- Centres an exchangeable tooling rail on a powered coupling and takes the clamping force.
- The rail's socket fits an upright oblong of 108 x 137 mm with R27 corners, 29 mm deep; the rail seats on the oblong's front end.
- Clamping force: 60 kN, and 90 kN at most, evenly round the coupling axis.
- On the axis a steel ring, 88 mm across, reaches 13 mm forward from the mounting plate. Its 92 mm shoulder lies level with that plate's face and has to be held back: the coupling pushes the ring forward with up to 52 kN when it is driven onto its open stop.
- Behind the 20 mm plate is a steel housing whose end ring runs from 84 to 120 mm diameter. Collar, plate and housing must be tied together and aligned.
- Rails are changed often, in oil. 40 a year.

The socket fixes the outside; the inside has to hold screws and leave a strong rim. The collar is milled from 7075, with the rim's outer edge rounded R3 to lead the rail on.

A pocket of 90 x 119 mm, 16 mm deep, leaves a 9 mm wall. After rounding and chamfer about 5.5 mm of it is flat, some 2240 mm², so 60 kN presses with 27 MPa, and 90 kN with 40 MPa. The floor is 13 mm thick and finishes flush with the steel ring, whose shoulder it traps through an 88 mm bore. Between the chamfers about 1 mm of the shoulder bears, some 280 mm², so 52 kN presses there with about 190 MPa; 7075-T6 yields near 500.

Six M8 screws on a 104 mm circle reach the housing's end ring. They stand at top, bottom and the four diagonals. At the sides that circle is 52 mm out, beyond the pocket's 45 mm half-width, so there are six and not eight. They share the ring's 52 kN at 8.7 kN each, about half the tightening force of an M8 in class 8.8. Two 6 mm dowel holes in the back align it.

CAD program (CadQuery, mm):

```python
"""Collar. Z = 0 is its rim, and Z runs back along the coupling axis to the plate's face at 29; X is up."""

from math import cos, radians, sin
import cadquery as cq

CLEAR = {4: 4.5, 5: 5.5, 6: 6.6, 8: 9, 10: 11}
LEAD_IN, REAM_STOCK, REAM_RUNOUT = 0.5, 0.2, 0.6
SLIP = 0.05
COLLAR_W, COLLAR_H, COLLAR_R, COLLAR_T, COLLAR_ROUND = 108, 137, 27, 29, 3
COLLAR_WALL, COLLAR_FLOOR = 9, 13
BOLT_CIRCLE = 104
BOLT_ANGLES = (0, 45, 135, 180, 225, 315)
FACE_DOWEL_ANGLES, FACE_DOWEL_DEPTH = (22.5, 202.5), 8
RING_D = 88
INNER_WIRE = cq.selectors.LengthNthSelector(0)


def polar(circle, angles):
    return [(circle / 2 * cos(radians(a)), circle / 2 * sin(radians(a))) for a in angles]


def pilot(d):
    """The stock drill before a reamer."""
    return round(20 * (d - REAM_STOCK)) / 20


def reamed(body, points, d, depth):
    """Blind dowel holes; the drill goes a little deeper than the reamer."""
    top = body.faces(">Z").workplane(origin=(0, 0, COLLAR_T))
    return top.pushPoints(points).hole(d, depth).pushPoints(points).hole(pilot(d), depth + REAM_RUNOUT)


pocket = (
    cq.Workplane("XY")
    .rect(COLLAR_H - 2 * COLLAR_WALL, COLLAR_W - 2 * COLLAR_WALL)
    .extrude(COLLAR_T - COLLAR_FLOOR)
    .edges("|Z")
    .fillet(COLLAR_R - COLLAR_WALL)
)

collar = (
    cq.Workplane("XY")
    .rect(COLLAR_H, COLLAR_W)
    .extrude(COLLAR_T)
    .edges("|Z")
    .fillet(COLLAR_R)
    .faces("<Z")
    .edges()
    .fillet(COLLAR_ROUND)
    .cut(pocket)
)
collar = collar.faces("<Z").wires(INNER_WIRE).edges().chamfer(LEAD_IN)

collar = collar.faces(">Z").workplane(origin=(0, 0, COLLAR_T)).hole(RING_D)
collar = collar.faces(">Z").wires(INNER_WIRE).edges().chamfer(LEAD_IN)
collar = (
    collar.faces(">Z")
    .workplane(origin=(0, 0, COLLAR_T))
    .pushPoints(polar(BOLT_CIRCLE, BOLT_ANGLES))
    .hole(CLEAR[8])
)
collar = reamed(collar, polar(BOLT_CIRCLE, FACE_DOWEL_ANGLES), 6 + SLIP, FACE_DOWEL_DEPTH)

result = collar
```
